A stainless cup sits on the nose of a hollow stainless rod, against the rod's shoulder. This part holds it there.

Take the cup's seat for it as zero, forward positive. The rod's nose is threaded M46 × 1.5 from 2 to 9 mm and ends there, and its 40 mm bore must stay open for tubes. The seat lies at the bottom of a round well, 66 mm in diameter and 9 mm deep, with a 47 mm hole for the rod. At 10 mm a water-cooled ring, fitted later, covers the well. Until then there is free access from the front only.

Pushing forward, the rod's shoulder takes the thrust. Pulling back, the load passes through this part: 1.4 kN from vacuum at every stroke, and up to 10.5 kN if the cup sticks on its seal with return air at 10 bar. It works in air and is baked at 120 °C. Plan for 60 a year.

Room is short in every direction, so this is a thin ring nut, 9 mm thick. It ends flush with the well and the rod's nose, 1 mm short of the cooling ring.

At 62 mm in diameter it has 2 mm all round in the well, too little for a spanner on its rim. It is therefore driven from the front by a pin spanner, in four holes of 4 mm, 6 mm deep. They lie midway between thread and rim, with 2 mm of metal on each side.

About 6 mm of full thread engages, after the chamfer on the rod's tip. Taking half the thread's cylinder as metal, the worst pull gives 10,500 / (π × 46 × 6 / 2) = 24 MPa in shear, so the short thread is enough.

Stainless 303 turns easily and grows much like the rod and cup, so a bake doesn't loosen the clamp. The 0.5 mm chamfers break the outer edges.

CAD program (CadQuery, mm):

```python
"""Cup nut."""

import cadquery as cq

EDGE = 0.5
NOSE_THREAD = 46
SPANNER_DEPTH = 6
CUP_NUT_D = 62
RING_NUT_T = 9
NUT_PIN_D = 4


thread = NOSE_THREAD
d = CUP_NUT_D

nut = (
    cq.Workplane("XY")
    .circle(d / 2)
    .circle(thread / 2)
    .extrude(RING_NUT_T)
    .edges("%CIRCLE")
    .edges(cq.selectors.RadiusNthSelector(-1))
    .chamfer(EDGE)
    .faces(">Z")
    .workplane()
    .polarArray((thread + d) / 4, 0, 360, 4)
    .hole(NUT_PIN_D, SPANNER_DEPTH)
)

result = nut
```
